- Keeps dust and splashing coolant (IP54) out of a robot joint, between its metal housing and a plastic lid.
- The housing's rim is a round barrel, 155 mm across outside and 145.4 inside, cut off at a slant of 16°.
- The lid stands 1 mm off that rim when screwed down.
- Three screw bosses of the lid, 7 mm across, pass down at the rim's inner edge. Seen along the barrel's axis they lie 71.2 mm from it, at 60°, 180° and 300° from the rim's high side. Each sinks into a pocket in the rim, 8.6 mm across, which leaves 2 mm of the rim outside it.
- Nothing may show outside the rim or hang into the joint, where a motor turns.
- The lid comes off for service, and the seal is then renewed.
- 200 a year.

A slanted cut through a barrel is an ellipse, so the gasket lies flat only if it is one too. Lengthwise it is stretched by 1 / cos 16° = 1.04: outside it measures 154.6 x 160.8 mm.

Soft foam seals under the light pull of three small screws and forgives an uneven plastic rim. Its cells must be closed: squeezed by only a third, open ones would let coolant soak through. It is 1.5 mm thick and is squeezed to 1 mm, a third of its height. Laser cutting suits a thin shape in small numbers and needs no die.

The ring is about 3.8 mm wide. It stays 0.2 mm inside the rim's outer edge, so nothing shows, and 0.8 mm clear of the inner edge, so nothing hangs toward the motor. Three round bites of 4 mm radius clear the bosses by 0.5 mm crosswise. Lengthwise the bosses pass the gasket at a slant, which leaves 4 - 3.5 / cos 16° - 1 x tan 16° = 0.07 mm at the tightest spot; foam that touches a boss there gives way. About 2 mm of foam still runs past each one, 1.8 mm of it on the metal outside the pocket, so the seal is unbroken.

CAD program (OpenSCAD, mm):

```openscad
// Shoulder lid gasket.

$fn = 360;

LID_SCREW_ANGLES = [60, 180, 300];
LID_SCREW_INSET = 6.3;
GASKET_THICK = 1.5;

rim_r = 77.5;
slant = 16;

stretch = 1 / cos(slant);

module ellipse(r) {
    scale([stretch, 1]) circle(r);
}

module lid_seats() {
    r = rim_r - LID_SCREW_INSET;
    for (a = LID_SCREW_ANGLES)
        translate([r * cos(a) * stretch, r * sin(a)]) children();
}

module gasket() {
    linear_extrude(GASKET_THICK)
        difference() {
            ellipse(rim_r - 0.2);
            ellipse(rim_r - 4);
            lid_seats() circle(4);
        }
}

gasket();
```
